- Two of these line the clamp that grips a MIG gun by its metal neck, and keep the neck electrically apart from the clamp. 200 a year.
- Neck: 15 mm in diameter, straight at the clamp, hot after long welds.
- Clamp: an aluminium holder and cap with a bore 21 mm in diameter and 20 mm long. Each half's parting face stands 0.5 mm back from the bore's centre plane. Two M5 screws pull the halves together.
- The gun's handle begins 15 mm from the clamp's middle.
- Load: 20 N from the cable, which tilts the neck in the clamp with about 5 N m.
- The liners must not creep out of the bore while the gun is being changed.

The liner has to insulate, stand a hot neck and pass on clamping force without flowing. Phenolic laminate is thermosetting and does all three.

Each piece is a half shell with a 15 mm bore and a 21 mm waist, so 3 mm of laminate separates neck and clamp. Flanges, 24.5 mm across and nearly 2 mm thick, stand outside both ends of the clamp. They keep the shell in place and lengthen the path for stray current over the edge. The waist is 20.1 mm long, 0.1 mm more than the clamp. The whole is 24 mm long and stays clear of the handle.

Both halves come from one turned bush, sawn lengthwise with a 1 mm cut. That leaves each 0.5 mm short of the centre plane, level with the clamp's parting faces, so the screws grip the neck before the halves meet.

The model, in OpenSCAD:

```openscad
// Gun liner.

$fn = 96;

NECK_D = 15;
GRIP_L = 20;
GRIP_D = 21;
GRIP_GAP = 0.5;

SHELL_D = GRIP_D + 3.5;
SHELL_L = GRIP_L + 4;
SHELL_WAIST = GRIP_L + 0.1;

eps = 0.01;

module ring(bore, d, l) {
    rotate_extrude()
        translate([bore / 2, -l / 2])
            square([(d - bore) / 2, l]);
}

difference() {
    ring(NECK_D, SHELL_D, SHELL_L);
    ring(GRIP_D, SHELL_D + 2, SHELL_WAIST);
    translate([-SHELL_D, -SHELL_D / 2 - eps, -SHELL_L / 2 - eps])
        cube([SHELL_D + GRIP_GAP, SHELL_D + 2 * eps, SHELL_L + 2 * eps]);
}
```
